Design the lower half of a trolling motor's control head; a separate cover closes it. Origin: where the tiller's axis crosses the tube's; x aft, z up.

- Tube: steel, 26 mm with a 3 mm wall, top at z = -28, tapped M5 on its aft side at z = -52, -67 and -82. Screws may not enter its bore.
- Tiller: 19 mm journal from x = -125.5 to -47, turning 120 degrees each way. Behind it a 28 mm cam, 11 mm long, has at its front end a 4 mm long stop lug reaching 17.5 mm radius and, at neutral, 36 degrees to each side of the top.
- Load: 150 N up or down on the tiller at x = -379.
- To be mounted: ball plunger M12 × 22 under the cam, at x = -41; potentiometer (M7 neck, locating tab) on the tiller's axis at x = -14.5; M20 cable gland at x = -67; M6 drag screw at x = -107; two M5 battery terminals.
- Cover: four 3.5 mm tapping screws from below.
- Rain may get in and must get out.
- 4,000 a year.

The tiller's load decides the layout. I set two closed eyes in the shell at x = -117 and -49.4. With 150 N at 262 mm from the front eye they see about 730 and 580 N, all inside one moulding, so the cover carries nothing. Both are drilled in one line to 19.25 mm. Two ribs run back from the front eye, and two stays tie the rim to the tube's socket.

Glass-filled nylon with 3.2 mm walls gives the stiffness, and one moulding replaces a frame and several brackets. I estimate 60 MPa under the load and 89 if the tiller is pulled up; this is to be tested.

The tube enters to z = -28. Three 5.5 mm holes at the back let short M5 screws end in its wall. Plunger, terminals and drag screw sit in cored bosses, to avoid sinks. The potentiometer drops into an open slot that also locates its tab. A block under the cam stops its lug. Six 2 mm holes drain the floor.

The part in CadQuery (millimetres):

```python
"""Lower shell."""

from math import radians, tan
import cadquery as cq

X, Y, Z = cq.Vector(1, 0, 0), cq.Vector(0, 1, 0), cq.Vector(0, 0, 1)
TILLER_Z = 1146
TUBE_D, TUBE_WALL, TUBE_L, TUBE_Z = 26, 3, 910, 208
WALL, HEAD_FRONT, HEAD_WIDEST, RIM_Z, RIM_SLOPE, LAP = 2.5, -122, -12, 8.5, 11, 6
RIM = (15, 43, 40)  # half width in front, half width, back
KEEL = [(-119, -17), (-76, -18, 25), (-52, -37, 8), (-30, -37), (42, -45)]
NECK_R, NECK_Z, NECK_END_R, NECK_END = 31, -38, 19.5, -96
GLAND_X, GLAND_Z, GLAND_D, DRAG_X, DRAG_Z = -67, -37, 20, -107, -23
DRAG_D = 6
DRAG_INSERT_D, DRAG_INSERT_Z = 7, -10  # its brass insert is set from inside, onto a shoulder
HEAD_SCREW_X, HEAD_SCREW_HOLE, HEAD_SCREWS = 16.2, 5.5, (-52, -67, -82)  # they end in the tube's wall and leave its bore to the wires
COVER_SCREWS = [(x, s * y, z) for x, y, z in ((-92, 15.8, -9), (-36, 26.5, 12)) for s in (-1, 1)]
EYES, EYE_R, EYE_T, EYE_BORE = (-117, -49.4), (13.4, 14.4), 3.7, 19.25  # the tiller's two bearings
SHELL_WALL, SOCKET_TOP, STAY_TURN = 3.2, -24.5, 55
CAM_R = 14
STOP_R = 17.5
STOP_L = 4
STOP_HALF = 24
BALL_X = -41
PLUNGER_D = 12
POT_X = -14.5
POT_WALL = 2.5
POT_TAB = (7.8, 2.8, 1.2)
POSTS, POST_Z, INSERT_D, INSERT_L = [(-6, s * 27) for s in (-1, 1)], 2, 6, 8  # where the battery leads meet the pod's
NOSE_RIB_Y = 10.8
DRAINS = [(x, s * y, z) for x, y, z in ((-54.5, 9, GLAND_Z - 1), (-13.5, 10, NECK_END - 4), (13.5, 10, NECK_END - 4)) for s in (-1, 1)]
TILLER_TO = -47


def outline(points):
    """A sketch through (u, v) corners; a third number rounds the corner."""
    sketch = cq.Sketch().polygon([p[:2] for p in points] + [points[0][:2]])
    for u, v, *r in points:
        if r:
            sketch = sketch.reset().vertices(cq.selectors.NearestToPointSelector((u, v, 0))).fillet(r[0])
    return sketch.reset()


def oblong(w, h, r):
    return cq.Sketch().rect(w, h).vertices().fillet(r).reset()


def slab(points, half):
    """A side view, extruded both ways from the middle plane."""
    return cq.Workplane("XZ", origin=(0, half, 0)).placeSketch(outline(points)).extrude(2 * half)


def across(x, points, half):
    """A front view, extruded both ways from x."""
    return cq.Workplane("YZ", origin=(x - half, 0, 0)).placeSketch(outline(points)).extrude(2 * half)


def block(x, y, z, w, h, depth, draft=0.55):
    """A block, w by h at height z and widening by the draft; a negative depth goes down."""
    t = abs(depth) * tan(radians(draft))
    wide_end = cq.Plane((x, y, z + depth), (1, 0, 0), (0, depth, 0))
    return cq.Workplane(wide_end).wedge(
        w + 2 * t, abs(depth), h + 2 * t, t, t, w + t, h + t, centered=(True, False, True)
    )


def post(x, y, z, d, depth, draft=0.55):
    """A round post, d across at its top z and widening downward by the draft."""
    foot_r = d / 2 + depth * tan(radians(draft))
    return cq.Workplane(obj=cq.Solid.makeCone(d / 2, foot_r, depth, cq.Vector(x, y, z), -Z))


def drill(at, along, d, depth, point=False, draft=0):
    """A hole, d across at its end; a cored one widens toward its mouth by the draft."""
    corners = [(d / 2 + depth * tan(radians(draft)), 0), (0, 0), (0, depth + 0.3 * d * point), (d / 2, depth)]
    plane = cq.Plane(at, Y, Y.cross(along))
    return cq.Workplane(plane).polyline(corners).close().revolve(360, (0, 0, 0), (0, 1, 0))


def cored(at, along, d, depth):
    return drill(at, along, d, depth, draft=0.6)


def rim_z(x, rise=0):
    return RIM_Z + rise + x * tan(radians(RIM_SLOPE))


def plan(rise, front, inset):
    """The head's outline, so far above the sloping rim and so far inside it."""
    nose, half, back = max(RIM[0] - front, 0.5), RIM[1] - inset, RIM[2] - inset
    flank = [(HEAD_FRONT - 8, nose), (-75, 0.3 * nose + 0.7 * half), (HEAD_WIDEST, half), (0.3 * HEAD_WIDEST + 0.7 * back, 0.72 * half)]
    points = [cq.Vector(x, y, rim_z(x, rise)) for x, y in [(x, -y) for x, y in flank] + [(back, 0)] + flank[::-1]]
    curve = cq.Edge.makeSpline(points, parameters=[0, 58, 122, 160, 195, 230, 268, 332, 390])
    return cq.Wire.assembleEdges([curve, cq.Edge.makeLine(points[-1], points[0])])


def shell_body(inset):
    def lean(rise):
        return WALL + 0.3 + inset + (LAP - rise) * tan(radians(3))

    head = cq.Workplane(obj=cq.Solid.makeLoft([plan(rise, lean(rise), lean(rise)) for rise in (-65, 30)]))
    top, front = 28 if inset else LAP, HEAD_FRONT + WALL + 0.3 + inset
    keel = [(x + inset * (x < -40) * (1 if x < -100 else 0.35), z + inset, *[v + inset * (1 if z > -20 else -1) for v in r]) for x, z, *r in KEEL]
    head = head.intersect(slab([(front, rim_z(front, top)), *keel, (KEEL[-1][0], rim_z(KEEL[-1][0], top))], 60))
    belly = (
        cq.Workplane("XY", origin=(GLAND_X + 15, 0, -15 + inset / 2))
        .placeSketch(oblong(68 - 2 * inset, 38 - 2 * inset, 16 - inset))
        .extrude(GLAND_Z + 15.3 + inset / 2, taper=7)
    )
    taper, foot, top = (NECK_R - NECK_END_R) / (NECK_Z - NECK_END), NECK_END - 6, NECK_Z + 2 + inset
    foot_r, top_r = [NECK_R + taper * (z - NECK_Z) - inset for z in (foot, top)]
    neck = cq.Workplane(obj=cq.Solid.makeCone(foot_r, top_r, top - foot, cq.Vector(0, 0, foot), Z))
    neck_end = cq.Plane((0, 0, NECK_END + 1.8 * inset), (0, 1, 0), (-tan(radians(RIM_SLOPE)), 0, 1))
    neck = neck.intersect(cq.Workplane(neck_end).rect(200, 200).extrude(150))
    return head.union(belly).union(neck)


TUBE_TOP = TUBE_Z + TUBE_L - TILLER_Z
outer, middle, inner = shell_body(0), shell_body(WALL / 2), shell_body(SHELL_WALL)

# Everything that stands inside the shell
stop_z, stop_l = -CAM_R - 0.6, TILLER_TO + STOP_L - EYES[1]
foot = NECK_END - 5
inside = post(0, 0, SOCKET_TOP, TUBE_D + 5.6, SOCKET_TOP - foot)
for x, d, top in (
    (GLAND_X, GLAND_D + 6, GLAND_Z + 9),
    (DRAG_X, 2 * DRAG_INSERT_D, DRAG_INSERT_Z),
    (BALL_X, PLUNGER_D + 4.6, -STOP_R - 0.5),
):
    inside = inside.union(post(x, 0, top, d, top - foot))
for x, w, h, top in (
    (HEAD_SCREW_X + 6, 20, 15, HEAD_SCREWS[0] + 8),
    (EYES[1] + stop_l / 2, stop_l, -2 * stop_z * tan(radians(STOP_HALF)), stop_z),
    (POT_X, POT_WALL - 0.3, 14.5, 8),
):
    inside = inside.union(block(x, 0, top, w, h, foot - top))
for x, y, z, d in [*[(x, y, z + WALL, 11) for x, y, z in COVER_SCREWS], *[(x, y, POST_Z, INSERT_D + 4) for x, y in POSTS]]:
    inside = inside.union(post(x, y, z, d, 80))
wall = block(EYES[1], 0, 4, EYE_T - 0.2, 90, -45)
inside = inside.union(wall.cut(across(EYES[1], [(-30, 10), (-21, -19, 4), (21, -19, 4), (30, 10)], 5)))
stay = block(30, 0, 20, 34, 2.2, -120).intersect(
    slab([(14, -99), (14, SOCKET_TOP), (34, 12), (46, 12), (46, -99)], 5)
)
rib_side = slab([(EYES[0] - 0.5, -39), (EYES[0], 6), (-108, 8), (-80, 8, 10), (GLAND_X - 1, GLAND_Z + 8), (GLAND_X - 0.5, -39)], 20)
for s in (-1, 1):  # two stays tie the rim to the socket, and two ribs carry the front eye
    inside = inside.union(stay.rotate((0, 0, 0), (0, 0, 1), s * STAY_TURN))
    inside = inside.union(block(-92, s * NOSE_RIB_Y, 9, 52, 1.6, -48).intersect(rib_side))
nose = cq.Workplane("XY", origin=(-95, 0, -14)).rect(48, 25).extrude(25)
inside = inside.intersect(middle.union(nose))
for x, r, foot in zip(EYES, EYE_R, (KEEL[0][1] + 1, GLAND_Z + 1)):
    eye = block(x, 0, r, EYE_T, 2 * r, foot - r)
    inside = inside.union(
        eye.intersect(across(x, [(-r - 0.6, foot), (r + 0.6, foot), (r - 0.1, r, r - 0.3), (0.1 - r, r, r - 0.3)], 5))
    )

shell = outer.union(post(DRAG_X, 0, -16, 11.4, -16 - DRAG_Z, -2)).cut(inner).union(inside)

# The potentiometer's bush and its locating tab drop into one slot
tab_r, tab_w, tab_t = POT_TAB
shell = shell.cut(across(POT_X, [(-3.8, 12), (-3.55, -3.55, 3.5), (3.55, -3.55, 3.5), (3.8, 12)], 3))
shell = shell.cut(block(POT_X, 0, -tab_r - tab_t, 6, tab_w + 0.05, tab_r))
for x, y, z in COVER_SCREWS:
    shell = shell.cut(cored((x, y, z - 60), Z, 7.2, 60))
    shell = shell.cut(drill((x, y, z), Z, 3.8, WALL))
for x, y in POSTS:
    shell = shell.cut(drill((x, y, POST_Z), -Z, INSERT_D - 0.06, INSERT_L))
    shell = shell.cut(drill((x, y, POST_Z), -Z, INSERT_D - 1.3, 56, draft=0.6).intersect(inner))
shell = shell.cut(cored((0, 0, TUBE_TOP - 80), Z, TUBE_D - 1.6, 80))
shell = shell.cut(drill((0, 0, TUBE_TOP), Z, TUBE_D - 2 * TUBE_WALL, 4))

# The head screws' recess widens outward, so it is drawn at its mouth
widening = 30 * tan(radians(1))
screw_recess = (
    cq.Workplane("YZ", origin=(HEAD_SCREW_X + 30, 0, HEAD_SCREWS[1] - 1))
    .placeSketch(oblong(10.4 + 2 * widening, HEAD_SCREWS[0] - HEAD_SCREWS[-1] + 13 + 2 * widening, 5 + widening))
    .extrude(-30, taper=1)
)
shell = shell.cut(screw_recess)
shell = shell.cut(cored((GLAND_X, 0, GLAND_Z - 1), Z, GLAND_D - 2, 12))
shell = shell.cut(drill((DRAG_X, 0, DRAG_INSERT_Z), -Z, DRAG_INSERT_D - 0.06, INSERT_L))
shell = shell.cut(cored((DRAG_X, 0, DRAG_Z), Z, DRAG_D + 0.4, DRAG_INSERT_Z - INSERT_L - DRAG_Z))
shell = shell.cut(cored((BALL_X, 0, -CAM_R), -Z, PLUNGER_D - 2.4, 24))

shell = shell.cut(drill((0, 0, TUBE_TOP - 80), Z, TUBE_D + 0.1, 80, point=True))
shell = shell.cut(drill((HEAD_FRONT, 0, 0), X, EYE_BORE, TILLER_TO - HEAD_FRONT))
for z in HEAD_SCREWS:
    shell = shell.cut(drill((HEAD_SCREW_X, 0, z), -X, HEAD_SCREW_HOLE, 6))
shell = shell.cut(drill((GLAND_X, 0, GLAND_Z), Z, GLAND_D, 12))  # for the gland's M20 x 1.5
shell = shell.cut(drill((BALL_X, 0, GLAND_Z - 1), Z, PLUNGER_D, 25))
for start in DRAINS:
    shell = shell.cut(drill(start, Z, 2, 15))

result = shell
```
